- Carries one motor phase from a contactor terminal to a relay heater: 25 A continuously, 180 A for some seconds.
- Datum: the relay's back joint at this pole's middle; y towards the contactor, z up from the link's underside there.
- Contactor end: M5 screw at x -8, y 13.3. The flat terminal is at z 0 and 10 mm wide; the clamp above it has sides 11.6 mm apart. The relay must slide off towards -y with the screw only slackened.
- Relay end: post face at y -4.2, M2.5 thread at x -3.3, z -18.
- Heater: ribbon 4 mm wide, spot welded on the face at y -4.2, centred at z -12.5, from x -1.4 to 2.6.
- The lid's slot gives 2.1 mm of height; ribs beside the downward run are 6.2 mm apart.
- Quantity: 50,000 a year.

Low resistance and a right-angle bend point to copper strip, 1.5 mm thick, made in a progressive die and tinned. The heater's weld seat stays bare.

- The downward run is 6 mm wide: 9 mm² of copper, and 0.1 mm free on each side between the ribs.
- Outside the relay the strip widens to 10 mm and shifts 8 mm sideways to meet the terminal.
- Its end is a fork with a 5.8 mm slot, open towards the contactor. It slides out from under a slack clamp without removing the M5 screw.
- The two prongs are the narrowest section: (10 - 5.8) × 1.5 = 6.3 mm², or 4.0 A/mm² at 25 A.
- The foot extends to x -5.8 round a 2.6 mm screw hole. The screw sits 5.5 mm below the middle of the heater's ribbon, clear of the weld.
- The bend has an inside radius of 1.2 mm.

The part in CadQuery (millimetres):

```python
"""Left link. Its foot is screwed to the case; its fork slides under the slackened clamp. Origin: the underside, at the lid's joint."""

import cadquery as cq

BASE_H = 53
PITCH = 22
POLES = (-PITCH, 0, PITCH)
BODY_H = 32
DECK_Z = BASE_H + BODY_H
CONTACT_W = 10
CONTACT_T = 2
MAIN_SCREW_Y = 38.7
BED_H = 1
CONTACT_Z = DECK_Z + BED_H
RELAY_AT = (0, -52, 26)
RELAY_PITCH = 14
RELAY_POLES = (-RELAY_PITCH, 0, RELAY_PITCH)
LINK_W, LINK_T, LINK_Y, LINK_SCREW, FORK_SLOT = 6, 1.5, -4.2, (-3.3, 44), 5.8
LINK_Z, FORK_Y = CONTACT_Z + CONTACT_T - RELAY_AT[2], -MAIN_SCREW_Y - RELAY_AT[1]


def pm(half, middle=0):
    return middle - half, middle + half


def bent(y, z, t, r, width):
    """An angle strip of thickness t with its outer corner at (y[0], z[1]) and a bend of inside radius r."""
    return (
        cq.Workplane("YZ")
        .polyline([(y[0], z[0]), (y[0] + t, z[0]), (y[0] + t, z[1] - t), (y[1], z[1] - t), (y[1], z[1]), (y[0], z[1])])
        .close()
        .extrude(width / 2, both=True)
        .edges(cq.selectors.NearestToPointSelector((0, y[0], z[1])))
        .fillet(r + t)
        .edges(cq.selectors.NearestToPointSelector((0, y[0] + t, z[1] - t)))
        .fillet(r)
    )


pole = 0

x, half, leg = POLES[pole] - RELAY_POLES[pole], LINK_W / 2, LINK_Y + LINK_T / 2
screw_x, screw_z = LINK_SCREW[0], LINK_SCREW[1] - LINK_Z
left, right = pm(CONTACT_W / 2, x)

strip = bent((LINK_Y, 1), (screw_z, LINK_T), LINK_T, 1.2, LINK_W)

foot_left = screw_x - 2.5
foot = (
    cq.Workplane("XZ", origin=(0, leg, 0))
    .center((foot_left + half) / 2, screw_z)
    .rect(half - foot_left, 6)
    .extrude(LINK_T / 2, both=True)
    .edges("|Y")
    .fillet(1)
)
screw_hole = (
    cq.Workplane("XZ", origin=(0, leg, 0))
    .center(screw_x, screw_z)
    .circle(2.6 / 2)
    .extrude(LINK_T, both=True)
)

fork = (
    cq.Workplane("XY")
    .polyline([(-half, 1), (half, 1), (right, FORK_Y - 6), (right, FORK_Y + 4), (left, FORK_Y + 4), (left, FORK_Y - 6)])
    .close()
    .extrude(LINK_T)
)
slot = (
    cq.Workplane("XY", origin=(x - FORK_SLOT / 2, FORK_Y - FORK_SLOT / 2, 0))
    .box(FORK_SLOT, FORK_SLOT / 2 + 8, LINK_T, centered=False)
    .edges("|Z")
    .fillet(2.8)
)

result = strip.union(foot).cut(screw_hole).union(fork).cut(slot)
```
